In a robot joint this shaft carries the motor's rotor and drives the gear's wave generator at up to 3,000 rpm and 1.5 N·m. A still narrower tube with cables runs through it. Positions are from the face against the wave generator.

- Wave generator: Ø21 spigot, 1.5 long; four M2.5 screws on a 29 circle. The face lies 1 inside a bearing bore of Ø37.
- Motor frame: starts at 3.5. Its lip seal, for a Ø24 shaft, sits at 3.5 to 7.5.
- Ball bearings, bore 20: at 8.5 to 15.5 and 39.5 to 46.5. Spacer and rotor fill the length between.
- Brake hub: 46.5 to 53, bore Ø20 with two flats 18.6 apart.
- Nut: M20 × 1, from 53; it clamps the whole row.
- Cable tube: Ø15, turning slowly, with a 15 × 21 × 3 lip seal inside the shaft behind the spigot.
- Grease at the gear end only; 4,500 a year.

All working surfaces share one axis, so the shaft is turned in one piece from C45. The seal's lip rubs at π × 0.024 × 50 = 3.8 m/s, so its Ø24 land is hardened and ground.

The front flange is Ø34.6 and 3 mm thick. It fits inside the Ø37 bearing bore, takes the four M2.5 threads, and ends 0.5 mm before the motor frame. A Ø21 pocket, 4.5 mm deep, takes the generator's spigot and then the tube seal.

The land ends in a shoulder at 8.5 mm, against which the nut clamps bearings, rotor and brake hub. Behind it the shaft is Ø20 throughout, so everything slides on from the rear. Two flats drive the brake, and a relief groove ends the thread.

The Ø16 bore clears the cable tube by 0.5 mm all round. It leaves 1.3 mm of wall at the flats, where even 1.5 N·m would cause less than 5 MPa.

The part in CadQuery (millimetres):

```python
"""Large motor shaft. z counts from the joint's output seam, so the face against the wave generator lies at z = 31.5."""

import math
import cadquery as cq

EDGE, LEAD_IN = 0.3, 0.5                                 # chamfers
LIP = 1
SPACER = 4
CAM_SPIGOT = 1.5
SHAFT_FLANGE = 3
CARRIER_WEB = 1.5
SPRING = 1
BRAKE_HUB = 4
BRAKE_TOP = 10
SHAFT_FLAT = 0.7
SHAFT_RELIEF = 2

length = 110
floor = 47                      # floor of the motor frame
stack = 19
rotor_hub = 1                   # stands out toward the rear bearing
bearing = (6804, 20, 32, 7, 23.8)   # number, bore, outside, width, inner ring's outside
shaft_seal = (24, 32, 4)        # bore, outside, width
tube_seal = (15, 21, 3)         # bore, outside, width
flange_r = 17.3                 # the motor shaft's flange, inside that bore
cam_screw = 2.5
cam_bolt_r = 14.5

shaft_r = bearing[1] / 2
tube_r = tube_seal[0] / 2
shaft_bore = tube_r + 0.5
front_bearing = floor - bearing[3]
nose = front_bearing - LIP - shaft_seal[2]
shaft_end = nose - 0.5 - SHAFT_FLANGE
seal_floor = shaft_end + CAM_SPIGOT + tube_seal[2]
stack_z = floor + SPACER
rear_bearing = stack_z + stack + rotor_hub
spring_z = rear_bearing + bearing[3]
brake_z = spring_z + SPRING + CARRIER_WEB


def outline(points):
    """A profile's corners; a third number breaks that corner by so much."""
    corners = []
    for before, (r, z, *size), after in zip(points[-1:] + points[:-1], points, points[1:] + points[:1]):
        for other in (before, after) if size else ():
            share = size[0] / math.dist((r, z), other[:2])
            corners.append((r + (other[0] - r) * share, z + (other[1] - z) * share))
        if not size:
            corners.append((r, z))
    return corners


land, seal = shaft_seal[0] / 2, tube_seal[1] / 2
back, end, relief = shaft_end + SHAFT_FLANGE, brake_z + BRAKE_TOP, brake_z + BRAKE_HUB - 0.5
root = shaft_r - SHAFT_FLAT
shaft_profile = [
    (seal, shaft_end, EDGE), (flange_r, shaft_end, EDGE), (flange_r, back, EDGE), (land, back),
    (land, front_bearing, EDGE), (shaft_r, front_bearing),
    (shaft_r, relief - SHAFT_RELIEF), (root, relief - SHAFT_RELIEF), (root, relief), (shaft_r, relief),
    (shaft_r, end, SHAFT_FLAT), (shaft_bore, end), (shaft_bore, seal_floor), (seal, seal_floor, LEAD_IN),
]

part = cq.Workplane("XZ").polyline(outline(shaft_profile)).close().revolve(360, (0, 0), (0, 1))

flats = (
    cq.Workplane("XY", origin=(0, 0, spring_z - 0.5))
    .pushPoints([(root + 1, 0), (-root - 1, 0)])
    .rect(2, 2 * shaft_r)
    .extrude(length)
)

cam_holes = (
    cq.Workplane("XY", origin=(0, 0, shaft_end))
    .polarArray(cam_bolt_r, 45, 360, 4)
    .circle(cam_screw / 2)
    .extrude(SHAFT_FLANGE)
)

result = part.cut(flats).cut(cam_holes)
```
